Six slot sensors stand along the front of an 840 mm slide body and need a carrier that lets each be shifted and hides its lead. Taking x from mid-length, y outward from the body's face and z from the module's underside, the sensors are 13.6 mm wide, sit at z = 60, centred at y = 9.25, and stand near x = ±127.5, ±284 and ±305, each held by two M3 screws 7 mm apart across the rail. Their 2.2 mm leads turn down at x = ±102.2, ±258.7 and ±330.4, with plugs of 7.4 × 4.6 mm already on. The body offers M3 threads at x = 0 and ±408, z = 57.3. Belt housings close both ends at x = ±420. Servo motors reach from there in to x = ±321 and begin at y = 27.5, and 5 mm motor leads must pass between them and the carrier. The yearly number is 150.

Seat, nut slot and duct all run lengthwise, so one 6063-T6 extrusion gives the three of them. It is 18.5 mm wide and 16 mm high, and leaves 9 mm before the motors for their 5 mm leads.

On top, a recess 14.2 mm wide keeps the sensors straight. Below it, a 10.5 mm slot opens into a nut channel, so each sensor can be shifted along x.

Under a 1.5 mm web lies a duct 4 mm high for the leads. Six slots of 12 × 6.5 mm through the web, at the leads' turning points, let the plugs down. An oval rubber grommet lines each slot, keeps the lead off the cut edge and leaves 10.5 × 5 mm for the plug. A 5.4 mm slot along the underside lets them out.

Three M3 screws hold the rail by its 2 mm rear wall. Access holes of 6.5 mm from the front take their heads and the key. The outer two lie behind the motors, where no key gets in, so the rail is screwed on before the motors, and they must come off before it can.

The model, in build123d:

```python
"""Sensor rail. The origin is at mid-length and mid-width on its underside, 46 above the module's; +y points toward the body, against the brief's y."""

from dataclasses import dataclass
from build123d import *

m3_clear = 3.4
body_l = 840
end_x = body_l / 2
trim_x = end_x - 0.3  # the rail stops 0.3 short of the belt housing at each end
track_w, track_recess_w, track_slot_w, track_screw_x, access_d = 18.5, 14.2, 10.5, 408, 6.5
track_h = 16
track_side = 2
track_web = 1.5
track_recess_h = 2
duct_h, duct_slot_w, track_screw_z, lead_slot_l, lead_slot_w = 4, 5.4, 11.3, 12, 6.5  # the sensors' plugs pass the slots
fork_l = 6.8
case_l = 8
pins_l = 6.2
sensor_stations = ((305, 1), (284, -1), (127.5, -1))  # outer limit, home, inner limit; pins outward or inward
sensor_reach = fork_l / 2 + case_l + pins_l
lead_bend_r, lead_run = 6.75, 1
lead_slot_x = [x + way * (sensor_reach + lead_run + lead_bend_r) for x, way in sensor_stations]
COARSE = {2.5: 0.45, 3: 0.5, 4: 0.7, 5: 0.8, 6: 1}
NY = (0, -1, 0)
BOTH = (-1, 1)


@dataclass
class Holes:
    """Like holes that open on one face: drilled, tapped or reamed, with a countersink or a counterbore (diameter, depth)."""

    name: str
    kind: str
    d: float
    depth: float
    face: tuple
    at: list
    through: bool = False
    sink: float = 0
    seat: tuple = ()
    run: float = 0  # the drilled depth, where it is not the usual one

    @property
    def pitch(self):
        return COARSE[self.d]

    @property
    def drill_d(self):
        return round(self.d - {"drill": 0, "ream": 0.2}[self.kind] if self.kind != "tap" else self.d - self.pitch + 0.001, 1)

    @property
    def drill_depth(self):
        return self.run or self.depth + (0 if self.through or self.kind == "drill" else 1 if self.kind == "ream" else 2.5 * self.pitch)

    def places(self, lift=0):
        """Where a screw or pin sits in each hole, so far above the face."""
        return [Location(Plane(at, z_dir=self.face)) * Pos(0, 0, lift) for at in self.at]


def grid(xs, ys, zs):
    return [(x, y, z) for x in xs for y in ys for z in zs]


def spaced(pitch, count):
    return [pitch * (k - (count - 1) / 2) for k in range(count)]


track_xs = spaced(track_screw_x, 3)
track_holes = Holes("fixing holes", "drill", m3_clear, track_w, NY, grid(track_xs, [-track_w / 2], [track_screw_z]), True, seat=(access_d, track_w - track_side))


def symmetric(half):
    """A whole outline from its right half."""
    return [*half, *[(-p[0], *p[1:]) for p in reversed(half)]]


def outline(points):
    """A sketch through corners (u, v), or (u, v, radius) where they are rounded."""
    turn = sum(a[0] * b[1] - a[1] * b[0] for a, b in zip(points, [*points[1:], points[0]]))
    with BuildSketch() as sketch:
        Polygon(*[p[:2] for p in (points if turn > 0 else points[::-1])], align=None)
        for u, v, radius in (p for p in points if len(p) == 3 and p[2]):
            fillet(sketch.vertices().sort_by_distance((u, v, 0))[0], radius)
    return sketch.sketch


def spun(profile):
    """A solid of revolution about z from its (radius, z) profile."""
    with BuildPart() as solid:
        revolve(Plane.XZ * outline(profile), Axis.Z)
    return solid.part


def cut_holes(*patterns):
    """Cuts hole patterns into the part that is being built."""
    for holes in patterns:
        r, core = holes.d / 2, holes.drill_d / 2
        sink = holes.sink / 2 or (r + 0.3 if holes.kind == "ream" else 0)
        mouth = [(holes.seat[0] / 2, 0), (holes.seat[0] / 2, -holes.seat[1]), (r, -holes.seat[1])] if holes.seat else [(sink, 0), (r, r - sink)] if sink else [(r, 0)]
        point = [(0, -holes.depth)] if holes.through else [(core, -holes.depth), (core, -holes.drill_depth), (0, -holes.drill_depth - 0.6 * core)]
        with Locations(*holes.places()):
            add(spun(list(dict.fromkeys([(0, 0), *mouth, (r, -holes.depth), *point]))), mode=Mode.SUBTRACT)


def track_section():
    """The sensor rail: a seat and nut slot above, a duct for the leads below."""
    out, inside, seat, floor = track_w / 2, track_w / 2 - track_side, track_h - track_recess_h, track_web + duct_h
    duct = [(inside, floor), (inside, track_web), (duct_slot_w / 2, track_web), (duct_slot_w / 2, 0)]
    lips = [(track_recess_w / 2, track_h), (track_recess_w / 2, seat), (track_slot_w / 2, seat), (track_slot_w / 2, seat - track_web)]
    return symmetric([*duct, (out, 0, 0.5), (out, track_h, 0.5), *lips, (inside, seat - track_web), (inside, floor + track_web)])


with BuildPart() as track:
    extrude(Plane.YZ * outline(track_section()), trim_x, both=True)
    cut_holes(track_holes)
    # Slots take the sensors' leads down into the duct
    with BuildSketch(Plane.XY.offset(track_web + duct_h)):
        with Locations(*[(s * x, 0) for s in BOTH for x in lead_slot_x]):
            SlotOverall(lead_slot_l, lead_slot_w)
    extrude(amount=track_web, mode=Mode.SUBTRACT)

result = track.part
```
